Two arms swing a toy robot over, both driven by one hexagon shaft. This part joins the shaft to an arm, and it is the shoulder bearing. One design serves both sides.

Datum: the arm's inner face, z outward, mm.
- Shaft: steel, 4.5 across flats, ends at z −1.7; one flat lies 0.5 lower over its last 13.5. It must hold without a fastener.
- Shell: ABS, Ø11.3 opening from z −3.1 to −0.6, split 2 behind the axis, so the part is laid in. The arm must not pull out.
- Arm: hexagon socket 7.6 across flats, 5.5 deep, one flat 0.5 lower; a 2.3 screw comes in from outside, 6.5 past the socket's floor.
- Position switch, right side only: a Ø1.6 plunger level with the shaft, behind it, at z −8.7. Its tip rests 5.3 from the axis, closes at 5.9 and bottoms at 7.1. It must be shut from 10° before the standing pose (arm 28° forward of hanging) to 52° after.

Load: 0.3 N m of drive; 30 N sideways, 54.7 from the axis. 200,000 a year.

Acetal runs dry on ABS and is tough enough for a press fit, so bearing, coupling and cam can be one injection moulding.

The journal is 11 mm. The sideways load bends it with 30 × 54.7 = 1,640 N mm, which is about 13 MPa where it is bored for the shaft. The hexagon spigot is the weakest section: less its lower flat and the pilot, its section modulus is about 45 mm³, so the same moment gives up to 1,640 / 45 = 36 MPa there. Acetal yields at about 65 MPa, so it holds. Behind the shell a 15 mm flange, 2 mm thick, keeps the arm from being pulled out.

The shaft enters 13 mm. The innermost 8 mm of the socket is straight and 0.02 mm tight across the flats; the rest has draft and a lead-in, so pressing starts easily. Socket and spigot both have one flat 0.5 mm lower, which leaves a single way to assemble each joint and sets the arm's phase. A 1.9 mm pilot takes the screw.

Behind the flange the barrel is about 9 mm across and clears the plunger. The cam's nose reaches 6.7 mm from the axis: past the closing point, short of the plunger's stop. Its peak is held over 18 degrees, which with the flanks gives the closed span.

The part in FreeCAD (millimetres):

```python
"""Hub. Joins shaft and arm. It is pressed on the shaft and runs in the shells' seam, which its flange can't pass. Z points outward from the arm's inner face."""

import math
import FreeCAD as App
import Part
from FreeCAD import Vector

PILOT_D = 1.9
SHOULDER_FLAT = 44.1
SHELL = 2.5
ARM_POSE = -28.0
ARM_X = 44.7
SHAFT_FLATS = 4.5
SHAFT_LENGTH = 86.0
KEY_DEPTH = 0.5
HUB_D, HUB_FLANGE_D, HUB_FLATS, HUB_SPIGOT, HUB_INNER_X = 11.0, 15.0, 7.5, 5.5, 30.0
HUB_BARREL_R, HUB_FLANGE_T, HUB_LEAD_IN, HUB_GRIP, HUB_SEAT = 4.6, 2.0, 0.8, 0.02, 8.0
CAM_NOSE_R, CAM_NOSE_AT, CAM_LENGTH, CAM_PEAK, CAM_DWELL = 2.4, 4.3, 4.6, 12.0, 18.0  # it holds the home switch shut from 10 degrees before the standing pose to 52 after


def turn(vector, angle):
    return App.Rotation(Vector(0, 0, 1), angle).multVec(vector)


def pin(z, d, depth, angle):
    """A round of that diameter at height z, drawn up or down; it narrows as it goes."""
    end = d / 2 - abs(depth) * math.tan(math.radians(angle))
    return Part.makeCone(d / 2, end, abs(depth), Vector(0, 0, z), Vector(0, 0, math.copysign(1, depth)))


def screw_hole(z, d, depth):
    """A drafted hole with a lead-in."""
    return pin(z, d, depth, 0.5).fuse(pin(z, d + 0.6, math.copysign(0.4, depth), 45))


def keyed(flats, z):
    """A hexagon whose upper flat lies lower."""
    corner, low, high = flats / math.sqrt(3), -flats / 2, flats / 2 - KEY_DEPTH
    high_x = corner - high / math.sqrt(3)
    points = [(corner, 0), (high_x, high), (-high_x, high), (-corner, 0), (-corner / 2, low), (corner / 2, low)]
    return Part.makePolygon([Vector(x, y, z) for x, y in points + points[:1]])


def band(rounds, z):
    """The outline of a band drawn tight round circles (centre, radius), which follow each other anticlockwise."""
    ways = []
    for (a, ra), (b, rb) in zip(rounds, rounds[1:] + rounds[:1]):
        ways.append(turn((b - a).normalize(), -math.degrees(math.acos((ra - rb) / (b - a).Length))))
    edges = []
    up = Vector(0, 0, z)
    for n, (centre, radius) in enumerate(rounds):
        following, next_radius = rounds[(n + 1) % len(rounds)]
        middle = turn(ways[n] - ways[n - 1], -90).normalize()
        edges.append(Part.Arc(*[centre + way * radius + up for way in (ways[n - 1], middle, ways[n])]).toShape())
        edges.append(Part.LineSegment(centre + ways[n] * radius + up, following + ways[n] * next_radius + up).toShape())
    return Part.Wire(edges)


def turned(profile):
    """A solid about Z from its (radius, z) corners."""
    outline = Part.makePolygon([Vector(r, 0, z) for r, z in profile + profile[:1]])
    return Part.Face(outline).revolve(Vector(0, 0, 0), Vector(0, 0, 1), 360)


def shaft_bore(low, high, play, seat):
    """A bore that takes the shaft: a straight seat at the top, and draft from there down to a lead-in."""
    flats, foot = SHAFT_FLATS + play, high - seat
    spread = (foot - low) * math.tan(math.radians(0.5))
    straight = Part.Face(keyed(flats, foot)).extrude(Vector(0, 0, seat))
    drafted = Part.makeLoft([keyed(flats + 2 * spread, low), keyed(flats, foot)], True, True)
    return straight.multiFuse([drafted, pin(low, flats + 1.3, 1.2, 45)])


HUB_FLANGE = SHOULDER_FLAT - SHELL - 0.4 - ARM_X  # its outer face, from the arm's plate

inner, floor, rim, back = HUB_INNER_X - ARM_X, SHAFT_LENGTH / 2 - ARM_X, HUB_FLANGE_D / 2, HUB_FLANGE - HUB_FLANGE_T
body = turned([(0, inner), (HUB_BARREL_R - 0.2, inner), (HUB_BARREL_R - 0.1, back), (rim - 0.05, back), (rim, HUB_FLANGE - HUB_LEAD_IN),
               (rim - HUB_LEAD_IN, HUB_FLANGE), (HUB_D / 2, HUB_FLANGE), (HUB_D / 2, 0), (0, 0)])

nose = [(turn(Vector(CAM_NOSE_AT, 0, 0), 180 + ARM_POSE + CAM_PEAK + angle), CAM_NOSE_R) for angle in (0, CAM_DWELL)]
rounds = [(Vector(0, 0, 0), HUB_BARREL_R), *nose]
taper = CAM_LENGTH * math.tan(math.radians(0.5))
narrowed = [(centre, radius - taper) for centre, radius in rounds]
cam = Part.makeLoft([band(narrowed, back - CAM_LENGTH), band(rounds, back)], True, True)  # works the home switch on the right

spigot = Part.Face(keyed(HUB_FLATS, 0)).extrude(Vector(0, 0, HUB_SPIGOT))
spigot = spigot.common(pin(HUB_SPIGOT, HUB_FLATS - 1.3, -HUB_SPIGOT, -45))

hub = body.fuse(cam).fuse(spigot).removeSplitter()
hub = hub.cut(shaft_bore(inner, floor, -HUB_GRIP, HUB_SEAT))
hub = hub.cut(screw_hole(HUB_SPIGOT, PILOT_D, floor - HUB_SPIGOT))

result = hub.removeSplitter()
Part.show(result)
```
